- Two of these rods guide a gate that keeps totes on a vehicle's deck; 400 a year.
- Datum: underside of the 8 mm deck plate, from which the rod hangs. An M8 x 20 screw comes from above.
- The gate's carrier, 50 mm high, slides on the rod in bronze bushes of 16 mm bore. The upper bush is sunk by 1.5 mm.
- When up, the carrier's top is 9 mm below the datum. It goes down by 45 mm.
- Hard stops are needed 1.5 mm beyond both ends of that stroke. The lower one is a 24 mm washer on an M8 x 16 screw.
- Worst load: a runaway tote pushes the gate outward with 1,450 N a rod, 70 mm above the datum.
- Dry, some dust, no regular oiling.

The blow decides the material. At the top of the sliding part it makes 1,450 N x 77 mm = 112 Nm. With the threaded hole inside, a 16 mm rod has 373 mm³ there, so it sees 300 MPa. Mild steel would bend; 42CrMo4 has the strength. It is turned from bar and nickel-plated, to stay smooth in its bushes.

A collar 25 mm wide and 7.5 thick sits against the deck. It is the upper stop, 1.5 mm above the working stroke. It also gives the screw a longer lever: at the deck, 1,450 N x 70 mm = 102 Nm over 12.5 mm pulls with 8 kN, where a bare rod end would make it 13.

Under the collar a radius of 1.5 mm eases the most stressed corner; the sunk bush leaves room for it.

The length follows from the stroke: 9 + 50 + 45 + 1.5 = 105.5 mm. Both ends are tapped M8, 18 mm deep.

The part in build123d (millimetres):

```python
"""Gate rod, drawn upside down: z = 0 is the underside of the deck plate, and z points down."""

from build123d import *

DECK_TOP = 424
DECK_T = 8
DECK_LOW = DECK_TOP - DECK_T
GATE_STROKE = 45
GATE_Z = 407  # top of the carrier when up; from the floor, like DECK_TOP
OVERRUN = 1.5  # from each end of the stroke to its hard stop
CARRIER_H = 50
ROD_D = 16
ROD_COLLAR_D = 25
ROD_TAP = 18
ROD_ROOT = 1.5  # radius under the collar; the upper bushes are sunk by as much
UP = (0, 0, 1)
DOWN = (0, 0, -1)
FORE = (1, 0, 0)
LEFT = (0, 1, 0)
ON = (Align.CENTER, Align.CENTER, Align.MIN)
PITCH = {3: 0.5, 4: 0.7, 5: 0.8, 6: 1, 8: 1.25, 10: 1.5, 12: 1.75}


def at(point, way=UP, across=None):
    """A place whose z axis points along way."""
    return Plane(point, across or (FORE if abs(way[0]) < 0.5 else LEFT), way).location


def boss(d, length, way, points, mode=Mode.ADD):
    with Locations(*[at(p, way) for p in points]):
        Cylinder(d / 2, length, align=ON, mode=mode)


def drill(d, depth, way, points):
    boss(d, depth, way, points, Mode.SUBTRACT)


def drill_point(d, depth, way, points):
    """A blind hole with the point of a 118 degree drill below its depth."""
    drill(d, depth, way, points)
    with Locations(*[at(Vector(p) + Vector(way) * depth, way) for p in points]):
        Cone(d / 2, 0, 0.3 * d, align=ON, mode=Mode.SUBTRACT)


def tap(d, depth, way, points):
    """A blind tapped hole; its core goes three pitches deeper."""
    drill(d, depth, way, points)
    drill_point(round(d - PITCH[d] + 0.01, 1), depth + 3 * PITCH[d], way, points)


def outline(points):
    with BuildSketch() as shape:
        with BuildLine():
            Polyline(*points, close=True)
        make_face()
    return shape.sketch if shape.face().normal_at().Z > 0 else Sketch([-shape.face()])


def turned(profile):
    """A solid of revolution about z from (diameter, z) pairs."""
    with BuildPart() as part:
        with BuildSketch(Plane.XZ):
            add(outline([(d / 2, z) for d, z in profile]))
        revolve(axis=Axis.Z)
    return part.part


def tapped_bar(profile, d, depth):
    """A turned piece with a tapped hole in each end."""
    with BuildPart() as bar:
        add(turned(profile))
        tap(d, depth, UP, [(0, 0, profile[0][1])])
        tap(d, depth, DOWN, [(0, 0, profile[-1][1])])
    return bar.part


ROD_COLLAR = DECK_LOW - GATE_Z - OVERRUN
ROD_L = ROD_COLLAR + CARRIER_H + GATE_STROKE + 2 * OVERRUN
GATE_ROD = [(0, 0), (ROD_COLLAR_D - 1, 0), (ROD_COLLAR_D, 0.5), (ROD_COLLAR_D, ROD_COLLAR), (ROD_D - 0.05, ROD_COLLAR), (ROD_D - 0.05, ROD_L - 0.5), (ROD_D - 1.05, ROD_L), (0, ROD_L)]

with BuildPart() as rod:
    add(tapped_bar(GATE_ROD, 8, ROD_TAP))
    shoulder = rod.faces().filter_by(Plane.XY).filter_by_position(Axis.Z, ROD_COLLAR - 0.1, ROD_COLLAR + 0.1)[0]
    fillet(shoulder.inner_wires()[0].edges(), ROD_ROOT)

result = rod.part
```
